The upper frame of a street sweeper stands on uprights along each side. Between the front and middle upright, this part braces the frame at waist height and holds one end of a cross beam under the electronics box.

- Uprights: 30 mm square steel tubes, their centres 880 mm apart. The part joins their facing sides.
- The cross beam, also a 30 mm square tube, meets its inner side, centred 245 mm behind the front upright's face.
- The electronics weigh 20 kg on two beams, so 50 N reaches each part. Allow three times that for potholes.
- Bodywork lies close outside: stay within the uprights' width.
- The frame is welded, then powder-coated and baked, and works in the damp.

Two in each machine, 200 a year.

The load is small: 150 N at 245 mm on a span of 850 gives 150 × 245 × 605 / 850 = 26 N m. A 30 × 30 × 2 tube carries that at about 14 MPa. So strength doesn't choose the section; the joints do. With the uprights' own 30 mm width, all faces lie flush, the ends need only a square saw cut, and nothing stands out toward the bodywork. A 2 mm wall also welds without burning through.

The length is 880 − 30 = 850 mm.

Welding closes both ends, so a 4.5 mm hole is drilled through one wall, 40 mm from the end. It lets hot air out during welding and baking; a sealed tube would blow through the last of the weld or the fresh powder.

The material is S235, like the tubes it is welded to, powder-coated with the frame.

The part in FreeCAD (millimetres):

```python
"""Waist rail, drawn standing: z runs rearward from the front upright's rear face."""

import FreeCAD as App
import Part
from FreeCAD import Vector

TUBE = (30, 30, 2)
POST_X = (-900, -20, 200)


def centred(width, height, length, radius):
    """A bar along z, centred on the axis, with rounded long edges."""
    bar = Part.makeBox(width, height, length, Vector(-width / 2, -height / 2, 0))
    return bar.makeFillet(radius, [e for e in bar.Edges if e.BoundBox.ZLength > length / 2])


def tube(section, length):
    """A hollow section along z."""
    width, height, wall = section
    outer = centred(width, height, length, 1.5 * wall)
    inner = centred(width - 2 * wall, height - 2 * wall, length, 0.5 * wall)
    return outer.cut(inner)


section = TUBE
length = POST_X[1] - POST_X[0] - TUBE[0]

member = tube(section, length)
member = member.cut(Part.makeCylinder(4.5 / 2, section[0], Vector(0, 0, 40), Vector(1, 0, 0)))

result = member
Part.show(result)
```
